Inside an underwater thruster, the motor shaft's rear ball bearing needs a holder. It is put in from behind after the motor.

Interfaces, measured backward from a shoulder in the aluminium housing:
- Housing bore 56 mm; the shoulder's own bore is 51 mm.
- Bearing 8 x 16 x 5, its front face level with the shoulder, its outer ring glued in.
- A rotor hub 10.4 mm across touches the bearing's inner ring from behind and turns with it.
- A sealing cup's flat face lies 7 mm behind the shoulder. At 200 m the sea pushes the cup forward with 2.0 MPa on the full 56 mm bore.

The bearing must run true to the housing, since magnets turn close to the cup. The space is dry. 15 a year.

This disc does two jobs: it centres the bearing, and it passes the sea's push from the cup to the housing. That push is 2.0 x π x 28² = 4.9 kN. It lands on the narrow shoulder between 25.5 and 27.5 mm radius, 333 mm², at 15 MPa. Aluminium 6061 carries that well, and it grows with heat at the housing's rate.

The disc fills the 7 mm between shoulder and cup. Its rim is 55.96 mm across, a sliding fit. The bearing's seat is 16.03 mm and 5 mm deep, which leaves a film for the glue. Behind it stands a 2 mm lip with a 13.6 mm bore: small enough to stop the outer ring, and 1.6 mm clear of the turning hub.

Rim and seat are turned in one chucking, so the bearing's centre doesn't depend on a second clamping. Chamfers lead the disc into the housing and the bearing into the disc.

The part in OpenSCAD (millimetres):

```openscad
// Bearing plate. X is the shaft's axis and runs backward; the housing's shoulder lies at x = 120.

$fn = 96;

PLATE_T = 120;
CUP_T = 127;
BAY_R = 28;
BEARING_R = 8;
BEARING_W = 5;

// Revolves a closed path of (x, r) points about X.
module lathe(path) {
    rotate([0, 90, 0])
        rotate_extrude()
            polygon([for (p = path) [p[1], p[0]]]);
}

module bearing_plate() {
    lathe([
        // outside
        [PLATE_T, BAY_R - 0.5],
        [PLATE_T + 0.5, BAY_R - 0.02],
        [CUP_T, BAY_R - 0.02],
        // inside
        [CUP_T, 6.8],
        [PLATE_T + BEARING_W, 6.8],
        [PLATE_T + BEARING_W, BEARING_R + 0.015],
        [PLATE_T + 0.4, BEARING_R + 0.015],
        [PLATE_T, BEARING_R + 0.4]
    ]);
}

bearing_plate();
```
